Between the motor and the mounting flange of a robot joint, a ring 24 mm long has to carry the motor and its 1.5 N m reaction without touching or centring the gear inside. Measured from the rear joint face, the gear is 88 mm across from 6.5 to 16.5 mm, with a 69.99 mm collar reaching back to 0.3 mm and eight M4 heads behind it on an 80 mm circle from 42.5°; the flange's 89.92 mm spigot enters 7.5 mm from the front. Four M4 ties arrive from behind on an 85 mm circle from 20° and reach 5.5 mm in, six M4 x 30 screws run forward 10.5 mm into the flange on a 97 mm circle from 35°, and 3 mm dowels sit at 65° on both circles, the 85 mm one behind and the 97 mm one in front; 300 rings a year.

The ties need thread near the rear face and the gear needs room in front of it, so the ring gets a 6 mm floor at the back and a 90 mm bore from there on. The floor ends 0.5 mm short of the gear, and its 70.6 mm hole stays 0.3 mm clear of the collar all round. Eight 7.5 mm holes let the gear's screw heads stand inside the floor.

The outside is 107 mm, which makes the wall 8.5 mm and leaves room for the flange screws to run through it lengthwise. Their heads sink 4.5 mm from behind, 0.5 mm below the joint face, so the motor side closes flat on it.

I turn it from 6061 tube, which saves boring out the middle, and then drill it. Both dowels are pressed into this ring. The outside is painted and the joint faces stay bare.

The model, in FreeCAD:

```python
"""Gear housing."""

import math
import FreeCAD as App
import Part
from FreeCAD import Vector

# Hole patterns: pitch circle, number of holes, angle of the first
CLEAR = {2.5: 2.9, 3: 3.4, 4: 4.5, 5: 5.5}
COUNTERBORE = {3: 6.2, 4: 7.5}
POINT = 118  # drill point
EDGE = 0.3
DOWEL = 3
DOWEL_TIGHT = 2.98
DOWEL_DEPTH = 5
GEAR_D = 107
Z_GEAR = 82
Z_FLANGE = 106
COVER_SCREWS = (97, 4, 45)
Z_SPLINE = 88.5
SPLINE_PILOT = 70
GEAR_BORE, GEAR_FLOOR_BORE, Z_GEAR_FLOOR = 90, SPLINE_PILOT + 0.6, Z_SPLINE - 0.5
TIE_SCREWS = (85, 4, 20)
MOTOR_DOWEL = (TIE_SCREWS[0], 1, 65)  # loose in the motor housing: it clocks, and the spline centres
FLANGE_SCREWS = (COVER_SCREWS[0], 6, 35)
Z_FLANGE_SCREW = 86.5
FLANGE_DOWEL = (FLANGE_SCREWS[0], 1, 65)
SPLINE_SCREWS = (80, 8, 42.5)
UP = Vector(0, 0, 1)
DOWN = Vector(0, 0, -1)
GEAR_HOUSING = [
    (GEAR_FLOOR_BORE, Z_GEAR, EDGE), (GEAR_D, Z_GEAR, EDGE), (GEAR_D, Z_FLANGE, EDGE), (GEAR_BORE, Z_FLANGE, 0.8),
    (GEAR_BORE, Z_GEAR_FLOOR), (GEAR_FLOOR_BORE, Z_GEAR_FLOOR, EDGE)]


def base(corners):
    """The height of a section's lowest face, which is the piece's origin."""
    return min(corner[1] for corner in corners)


def half_section(corners):
    """The face that a round piece is revolved from."""
    points = [Vector(corner[0] / 2, 0, corner[1] - base(corners)) for corner in corners]
    outline = []
    for i, corner in enumerate(corners):
        point = points[i]
        if len(corner) == 3:  # chamfered
            for neighbour in (points[i - 1], points[(i + 1) % len(points)]):
                side = neighbour - point
                outline.append(point + side * (corner[2] / side.Length))
        else:
            outline.append(point)
    return Part.Face(Part.makePolygon(outline + [outline[0]]))


def polar(r, angle, z=0):
    """The point r outward on the ray at this angle."""
    return Vector(r * math.cos(math.radians(angle)), r * math.sin(math.radians(angle)), z)


def spots(pattern, z=0):
    circle, count, first = pattern
    return [polar(circle / 2, first + 360 * k / count, z) for k in range(count)]


def point_length(d):
    return d / 2 / math.tan(math.radians(POINT / 2))


def drilled(d, depth, place):
    """A blind hole that ends in the drill's point."""
    return [
        Part.makeCylinder(d / 2, depth, place, DOWN),
        Part.makeCone(d / 2, 0, point_length(d), place + DOWN * depth, DOWN)]


def reamed(d, depth, place):
    """A blind dowel hole, drilled 0.2 under its size and 1 deeper."""
    return [Part.makeCylinder(d / 2, depth, place, DOWN)] + drilled(DOWEL - 0.2, depth + 1, place)


height, floor = Z_FLANGE - Z_GEAR, Z_GEAR_FLOOR - Z_GEAR
housing = half_section(GEAR_HOUSING).revolve(Vector(0, 0, 0), UP, 360)

holes = []
for place in spots(FLANGE_SCREWS):  # all holes
    holes.append(Part.makeCylinder(CLEAR[4] / 2, height, place))
    holes.append(Part.makeCylinder(COUNTERBORE[4] / 2, Z_FLANGE_SCREW - Z_GEAR, place))
for place in spots(SPLINE_SCREWS):  # room for their heads
    holes.append(Part.makeCylinder(COUNTERBORE[4] / 2, floor, place))
for place in spots(TIE_SCREWS):
    holes.append(Part.makeCylinder(4 / 2, floor, place))
for place in spots(MOTOR_DOWEL):
    holes.append(Part.makeCylinder(DOWEL_TIGHT / 2, floor, place))
for place in spots(FLANGE_DOWEL, height):
    holes += reamed(DOWEL_TIGHT, DOWEL_DEPTH, place)

for hole in holes:
    housing = housing.cut(hole)

result = housing.removeSplitter()
Part.show(result)
```
